An air nozzle has to stay put on the edge of a wheel rim while it fires. Design the piece on its back that locates it. Datum: the plane of the nozzle's mouth, and its flat back.

The nozzle is steel with a 2 mm wall, and its back is flat over a width of 33 mm. Rim edges are up to 16 mm thick and curved; the mouth should reach 5 to 10 mm past them. Whatever sits between nozzle and rim uses up the gap that the nozzle enters, so keep it under 5 mm.

The user may press the tool onto the rim with 400 N, and the rim can bear anywhere in the piece. It mustn't bend. Expect scraping and rain. One per tool, 4,000 a year.

A channel that straddles the rim's edge stops the nozzle from skidding either way. Its gap is 19 mm, which takes a 16 mm edge with room for the rim's curve. Its floor lies 8.3 mm behind the mouth, so the nozzle reaches that far past the rim, and the legs stand 3 mm ahead of the mouth to find the rim first.

It is bent from S235 sheet, 2.66 mm thick and 31 mm wide, so it fits on the nozzle's flat back and is welded there by one leg. That leg is all that sits in the gap.

The worst load is a thin rim hard against the outer leg: 400 N at 20.3 mm from the welded leg's middle, on a section modulus of 36.6 mm³, gives 222 MPa. Yield is 235, so thinner sheet would bend. It is laser cut, bent at a radius of one thickness, tumbled, and powder coated with the barrel.

The part in CadQuery (millimetres):

```python
"""Rim lip. z = 0 is the mouth; the channel opens the way of the blast, and x points away from the nozzle."""

import cadquery as cq

WALL = 2.66  # 12 gauge
LIP_W, LIP_PROUD = 31, 3
LIP_GAP, LIP_LEG = 19, 14  # a 3/4 inch channel, which straddles the rim's edge

low = LIP_PROUD - LIP_LEG

channel = (
    cq.Workplane("XY", origin=(WALL, 0, low + WALL))
    .box(LIP_GAP, LIP_W, LIP_LEG - WALL, centered=(False, True, False))
    .edges("|Y and <Z")
    .fillet(WALL)
)

result = (
    cq.Workplane("XY", origin=(0, 0, low))
    .box(LIP_GAP + 2 * WALL, LIP_W, LIP_LEG, centered=(False, True, False))
    .edges("|Y and <Z")
    .fillet(2 * WALL)
    .cut(channel)
)
```
